- Carries a 20 kg SCARA's shoulder; houses its motor and plugs. 300 a year, dry hall.
- Datum: shoulder axis at the floor, x backwards.
- Floor: four M16 on 190 × 240; 10 mm dowels at y ±126.
- Shoulder plate: 206 spigot, 275 rim at z 364–400; eight M10 (from 0°) and a dowel Ø6 (112.5°) on a 240 circle.
- Motor: 130 square, z 166–336, removable forwards.
- Front cover: radius 135, z 65–317; M4 at 150°, 180°, 210°, z 78 and 304.
- Rear cover, x 222: M4 at y ±68, z 53, 163, 273, 383.
- Hose block, z 400: M5 on 24 × 55 about x 198; leads drop at x 170.
- Face x 149: clamp M6 y ±20 and earth M4 y ±41, z 350; shelf M4 y ±18, z 328.
- Eyebolts M12: x 148, y ±60.
- Tilting 1020 N m at the shoulder's bearing (z 395), up to 1450 N m at the floor; one crash twists it with 11.5 kN m.

Motor room, plug room and a stiff foot in one piece suggest a casting. Grey iron is cheap, and its weight is welcome at the floor. The mould parts on the middle plane, with 1° draft, and one core forms barrel, rear box and front window.

The barrel is 270 across with 22 mm walls, because the 136 × 200 window for the motor cuts it open. The box has 14 mm walls. Above z 300 the metal between neck and box stays solid, which gives the M12 eyebolts 22 mm of thread and the cable clamp a milled flat.

The neck narrows to 206, so the M10 screws stand in a 32 mm wide ring. The foot is 25 thick at its flanks and spot-faced for washers. Arms and load, under 90 kg together, push sideways with 12 m/s² at most, which adds 90 × 12 × 0.4 = 430 N m between the shoulder's bearing and the floor. Tilting so loads a floor bolt with only 1450 / (2 × 0.19) = 3.8 kN. The crash sets the harder case, and there the two dowels share the twist with the bolts.

CAD program (build123d, mm):

```python
"""Pedestal."""

from functools import cache
from math import cos, hypot, radians, sin, sqrt, tan
from typing import NamedTuple
from build123d import *

LEAD = 0.5  # lead-in chamfer
DRAFT, STOCK, CAST_R = 1, 3, 2  # castings: draft, machining stock, least inside radius
PITCH = {3: 0.5, 4: 0.7, 5: 0.8, 6: 1, 8: 1.25, 10: 1.5, 12: 1.75, 36: 1.5}  # coarse, but for M36 x 1.5
TAP_DRILL = {3: 2.5, 4: 3.3, 5: 4.2, 6: 5, 8: 6.8, 10: 8.5, 12: 10.2, 36: 34.5}
CLEARANCE = {3: 3.4, 4: 4.5, 5: 5.5, 6: 6.6, 8: 9, 10: 11, 16: 18}
COUNTERBORE = {5: 9.5, 6: 11, 8: 15, 10: 17.5}
DRILL_POINT, DOWEL_D, DOWEL_L = 140, 6, 20
UP = (0, 0, 1)
DOWN = (0, 0, -1)
BACK = (1, 0, 0)
ON_FLOOR = (Align.CENTER, Align.CENTER, Align.MIN)
FOOT_T, FOOT_R, FOOT_W, FOOT_BACK = 25, 172, 280, 115
FOOT_BOLTS, FOOT_DOWEL_D, FOOT_DOWEL_Y, SPOT_D, SPOT_Z = (190, 240), 10, 126, 31, 24  # the spot faces take ISO 7089 washers for M16
BARREL_D, BARREL_H, BASE_H, PLATE_D, BASE_BLEND = 270, 364, 400, 275, 6
BARREL_WALL, FOOT_BORE, NECK_D, NECK_H, NECK_CIRCLE = 22, 130, 206, 32, 240
BOX_W, BOX_BACK, BOX_Z = 150, 222, 36
BOX_WALL, BOX_THROAT_X, BOX_THROAT_Z, CORE_R = 14, 158, 300, 8
EYE_AT, EYE_THREAD = (148, 60), (12, 22)  # for two eyebolts DIN 580, whose 54 mm rings turn clear of the stop blocks; a third sling goes round the inner arm
CLAMP = (59, 30, 21)
CLAMP_SCREWS = 40
CLAMP_Z = 350
CLAMP_PAD, CLAMP_PAD_R, BASE_EARTH_Y, CABLE_WAY = (104, 36), 10, 41, 36
SHELF_SCREWS = (36, 328)
PANEL_Z0 = 65
PANEL_Z1 = 317
PANEL_SCREW_ANGLE, PANEL_EDGE, WINDOW_W, WINDOW_H = 60, 13, 136, 200  # the shoulder's motor passes the window
REAR_SCREWS = (136, 110)
REAR_Z = (BOX_Z + BASE_H) / 2
BLOCK_SCREWS, BLOCK_SCREWS_X = (24, 55), 198
HOSE_X = 170


def polar(r, angle):
    return r * cos(radians(angle)), r * sin(radians(angle))


def circle(d, count, start=0, x=0):
    return [(x + polar(d / 2, start + 360 * k / count)[0], polar(d / 2, start + 360 * k / count)[1]) for k in range(count)]


def corners(size, x=0, y=0):
    return [(x + i * size[0] / 2, y + j * size[1] / 2) for i, j in ((-1, -1), (1, -1), (1, 1), (-1, 1))]


def pair(x, y):
    return [(x, -y), (x, y)]


CLAMP_X, CLAMP_PAD_TOP = HOSE_X - CLAMP[2], CLAMP_Z + CLAMP_PAD[1] / 2


class Holes(NamedTuple):
    """Like holes. kind: drilled, reamed or tapped; at: their mouths; out: the way out of them; sink: a counterbore; cone: a countersink."""
    kind: str
    d: float
    at: list
    out: tuple
    depth: float
    through: bool = False
    sink: tuple = (0, 0)
    cone: float = 0

    def places(self, lift=0):
        return [Plane(p, z_dir=self.out).location * Pos(0, 0, lift - self.sink[1]) for p in self.at]


def level(points, z):
    return [(x, y, z) for x, y in points]


def tapped(size, points, z, out, depth, through=False):
    return Holes("tapped", size, level(points, z), out, depth, through)


def clear(size, points, z, out, depth, sunk=0):
    return Holes("drilled", CLEARANCE[size], level(points, z), out, depth, True, (COUNTERBORE[size], sunk) if sunk else (0, 0))


def dowelled(points, z, out, depth=DOWEL_L / 2 + 1, through=False, d=DOWEL_D):
    return Holes("reamed", d, level(points, z), out, depth, through)


def pilot_of(h):
    """The drill that goes first, and how deep its full diameter reaches."""
    if h.kind == "tapped":
        return TAP_DRILL[h.d], h.depth + 3 * PITCH[h.d]
    return (h.d - 0.2, h.depth + 1) if h.kind == "reamed" else (h.d, h.depth)


def drill(*groups):
    for h in groups:
        r, (d, deep) = h.d / 2, pilot_of(h)
        mouth = [(h.sink[0] / 2, 0), (h.sink[0] / 2, -h.sink[1]), (r, -h.sink[1])] if h.sink[1] else [(h.cone / 2, 0), (r, r - h.cone / 2)] if h.cone else [(r, 0)]
        point = [(d / 2, -h.depth), (d / 2, -deep)] if deep > h.depth else []
        end = [(0, -h.depth)] if h.through else [*point, (0, -deep - d / 2 / tan(radians(DRILL_POINT / 2)))]
        with BuildPart(mode=Mode.PRIVATE) as bit:
            turn([(0, 1), (mouth[0][0], 1), *mouth, (r, -h.depth), *end])
        with Locations(*[Plane(p, z_dir=h.out).location for p in h.at]):
            add(bit.part, mode=Mode.SUBTRACT)


NECK_POINTS, NECK_DOWEL = circle(NECK_CIRCLE, 8), [polar(NECK_CIRCLE / 2, 112.5)]
BLOCK_POINTS = corners(BLOCK_SCREWS, BLOCK_SCREWS_X)
PANEL_SCREW_Z, PANEL_SCREW_ANGLES = [PANEL_Z0 + PANEL_EDGE, PANEL_Z1 - PANEL_EDGE], [180 + k * PANEL_SCREW_ANGLE / 2 for k in (-1, 0, 1)]
REAR_POINTS = [(side * REAR_SCREWS[0] / 2, REAR_Z + k * REAR_SCREWS[1]) for side in (-1, 1) for k in (-1.5, -0.5, 0.5, 1.5)]
PANEL_TAPS = [Holes("tapped", 4, [(*polar(BARREL_D / 2, a), z) for z in PANEL_SCREW_Z], (*polar(1, a), 0), 10) for a in PANEL_SCREW_ANGLES]
CLAMP_TAPS = [Holes("tapped", 6, [(*p, CLAMP_Z) for p in pair(CLAMP_X, CLAMP_SCREWS / 2)], BACK, 12), Holes("tapped", 4, [(*p, CLAMP_Z) for p in pair(CLAMP_X, BASE_EARTH_Y)], BACK, 8)]
SHELF_TAPS = Holes("tapped", 4, [(*p, SHELF_SCREWS[1]) for p in pair(CLAMP_X, SHELF_SCREWS[0] / 2)], BACK, 10)
PEDESTAL_HOLES = [
    clear(16, corners(FOOT_BOLTS), 0, DOWN, FOOT_T + 2),
    dowelled(pair(0, FOOT_DOWEL_Y), 0, DOWN, 14, d=FOOT_DOWEL_D),
    tapped(10, NECK_POINTS, BARREL_H, UP, 21),
    dowelled(NECK_DOWEL, BARREL_H, UP, DOWEL_L / 2),
    tapped(5, BLOCK_POINTS, BASE_H, UP, BOX_WALL, True),
    Holes("tapped", 4, [(BOX_BACK, y, z) for y, z in REAR_POINTS], BACK, 10),
    tapped(EYE_THREAD[0], pair(*EYE_AT), BASE_H, UP, EYE_THREAD[1]),
    *PANEL_TAPS,
    *CLAMP_TAPS,
    SHELF_TAPS,
]


def broken(profile):
    """The corners of a profile, with each (r, z, chamfer) cut off."""
    out = []
    for k, (r, z, *c) in enumerate(profile):
        for n in (profile[k - 1], profile[(k + 1) % len(profile)]) if c else [None]:
            share = c[0] / hypot(n[0] - r, n[1] - z) if c else 0
            out.append((r + (n[0] - r) * share, z + (n[1] - z) * share) if c else (r, z))
    return out


def turn(profile, mode=Mode.ADD):
    with BuildSketch(Plane.XZ, mode=Mode.PRIVATE) as section:
        Polygon(*broken(profile), align=None)
    revolve(section.sketch, Axis.Z, mode=mode)


def disc(points, d, z0, z1, mode=Mode.ADD):
    with Locations(*level(points, min(z0, z1))):
        Cylinder(d / 2, abs(z1 - z0), align=ON_FLOOR, mode=mode)


def seat(points, d, mouth, floor):
    """A bore with a lead-in at its mouth."""
    way = 1 if floor > mouth else -1
    with BuildPart(mode=Mode.PRIVATE) as bore:
        turn([(0, mouth), (d / 2 + LEAD, mouth), (d / 2, mouth + way * LEAD), (d / 2, floor), (0, floor)])
    with Locations(*points):
        add(bore.part, mode=Mode.SUBTRACT)


def prism(plan, z0, z1, taper=0, mode=Mode.ADD):
    extrude(Pos(0, 0, z0) * plan, abs(z1 - z0), dir=(0, 0, 1 if z1 > z0 else -1), taper=taper, mode=mode)


def creases(solid, z0, z1, hollow=False):
    """The sharp outside edges between two heights, or the sharp inside ones."""
    normals = {}
    for face in solid.faces():
        for edge in face.edges():
            normals.setdefault(edge, []).append(face.normal_at(edge @ 0.5))
    sharp = [(e, n[0] - n[-1]) for e, n in normals.items() if z0 < (e @ 0.5).Z < z1 and n[0].get_angle(n[-1]) > 17]
    return [e for e, step in sharp if solid.is_inside(e @ 0.5 + step * 0.3) == hollow]


def outline(points, r=0):
    with BuildSketch(mode=Mode.PRIVATE) as plan:
        Polygon(*points, align=None)
        if r:
            fillet(plan.vertices(), r)
    return plan.sketch


def across(side_view, half, mode=Mode.ADD):
    """Extrudes a view drawn in x and z to both sides."""
    extrude(Plane.XZ * side_view, half, both=True, mode=mode)


def foot_section(edge=0):
    """The foot across y: its top falls from the parting by the draft"""
    crown = FOOT_T + FOOT_W / 2 * tan(radians(DRAFT))
    with BuildSketch(mode=Mode.PRIVATE) as section:
        Polygon((-FOOT_W / 2, 0), (FOOT_W / 2, 0), (FOOT_W / 2, FOOT_T), (0, crown), (-FOOT_W / 2, FOOT_T), align=None)
        if edge:
            fillet(section.vertices().group_by(Axis.Y)[1], edge)
    return section.sketch


def foot_plan():
    back = FOOT_BACK + FOOT_W / 2 * tan(radians(DRAFT))
    front = -sqrt(FOOT_R**2 - (FOOT_W / 2) ** 2)
    with BuildSketch(mode=Mode.PRIVATE) as plan:
        with BuildLine():
            ThreePointArc((front, FOOT_W / 2), (-FOOT_R, 0), (front, -FOOT_W / 2))
            Polyline((front, -FOOT_W / 2), (FOOT_BACK, -FOOT_W / 2), (back, 0), (FOOT_BACK, FOOT_W / 2), (front, FOOT_W / 2))
        make_face()
        fillet([v for v in plan.vertices() if v.X > 0 and abs(v.Y) > 1], BASE_BLEND * 2)
    return plan.sketch


@cache
def pedestal_skin():
    with BuildSketch() as box_plan:
        Circle(BARREL_D / 2)
        Rectangle(BOX_BACK, BOX_W, align=(Align.MIN, Align.CENTER))
        fillet([v for v in box_plan.vertices() if 0 < v.X < BARREL_D / 2], BASE_BLEND)
    sag = BOX_W * tan(radians(DRAFT))  # draft under the box
    with BuildPart() as box:
        extrude(Plane.YZ * outline([(0, BOX_Z - sag / 2), (BOX_W, BOX_Z + sag / 2), (BOX_W, BASE_H), (-BOX_W, BASE_H), (-BOX_W, BOX_Z + sag / 2)]), BOX_BACK, both=True)
        prism(box_plan.sketch, 0, BASE_H, mode=Mode.INTERSECT)
        disc([(0, 0)], PLATE_D + 1, BARREL_H, BASE_H, Mode.SUBTRACT)
    with BuildPart() as skin:
        extrude(Plane.YZ * foot_section(), FOOT_R, both=True)
        prism(foot_plan(), 0, BOX_Z, mode=Mode.INTERSECT)
        fillet([e for e in creases(skin.solid(), FOOT_T - 1, BOX_Z) if e.center().X < -BARREL_D / 2], CAST_R)
        extrude(Plane.YZ * foot_section(CAST_R), FOOT_R, both=True, mode=Mode.INTERSECT)
        disc([(0, 0)], BARREL_D, 0, BARREL_H)
        add(box.part)
        fillet(creases(skin.solid(), 0, FOOT_T + 5, hollow=True), CAST_R)
    return skin.part


@cache
def pedestal_room(past=5):
    """What the core leaves; it runs on past each opening."""
    r, neck, top = BARREL_D / 2 - BARREL_WALL, NECK_D / 2 - STOCK, BASE_H - BOX_WALL
    side = [(r / 2, BOX_Z + BOX_WALL), (BOX_BACK + past + CORE_R, BOX_Z + BOX_WALL), (BOX_BACK + past + CORE_R, top), (BOX_THROAT_X, top), (BOX_THROAT_X, BOX_THROAT_Z + 20), (r / 2, BOX_THROAT_Z - 20)]
    with BuildPart() as room:
        turn([(0, -past), (FOOT_BORE / 2, -past), (FOOT_BORE / 2, FOOT_T), (r, FOOT_T + 1, CORE_R), (r, BARREL_H - NECK_H - 20), (neck, BARREL_H - NECK_H), (neck, BARREL_H + past), (0, BARREL_H + past)])
        with BuildPart(mode=Mode.PRIVATE) as box:
            across(outline(side), BOX_W / 2 - BOX_WALL)
            fillet([e for e in box.edges() if r / 2 + 1 < e.center().X < BOX_BACK + past], CORE_R)
        add(box.part)
        with BuildSketch(Plane.YZ):
            with Locations((0, (PANEL_Z0 + PANEL_Z1) / 2)):
                RectangleRounded(WINDOW_W, WINDOW_H, 2 * CORE_R)
        extrude(amount=-BARREL_D / 2 - past)
        fillet([e for e in creases(room.solid(), 0, BARREL_H) if hypot(e.center().X, e.center().Y) < BARREL_D / 2], CORE_R / 2)
    return room.part


def clamp_pad():
    """The flat for the cable clamp and the earth lugs, in y and z; it runs out below."""
    return outline(corners((CLAMP_PAD[0], CLAMP_PAD_TOP - BOX_THROAT_Z), 0, (CLAMP_PAD_TOP + BOX_THROAT_Z) / 2), CLAMP_PAD_R)


with BuildPart() as part:
    add(pedestal_skin())
    add(pedestal_room(), mode=Mode.SUBTRACT)
    seat([(0, 0)], NECK_D, BARREL_H, BARREL_H - NECK_H - 6)
    disc(corners(FOOT_BOLTS), SPOT_D, SPOT_Z, SPOT_Z + 6, Mode.SUBTRACT)
    disc([(HOSE_X, 0)], CABLE_WAY, CLAMP_PAD_TOP - 1, BASE_H, Mode.SUBTRACT)
    extrude(Plane.YZ.offset(CLAMP_X) * clamp_pad(), BOX_THROAT_X - CLAMP_X + 1, dir=BACK, mode=Mode.SUBTRACT)
    drill(*PEDESTAL_HOLES)

result = part.part
```
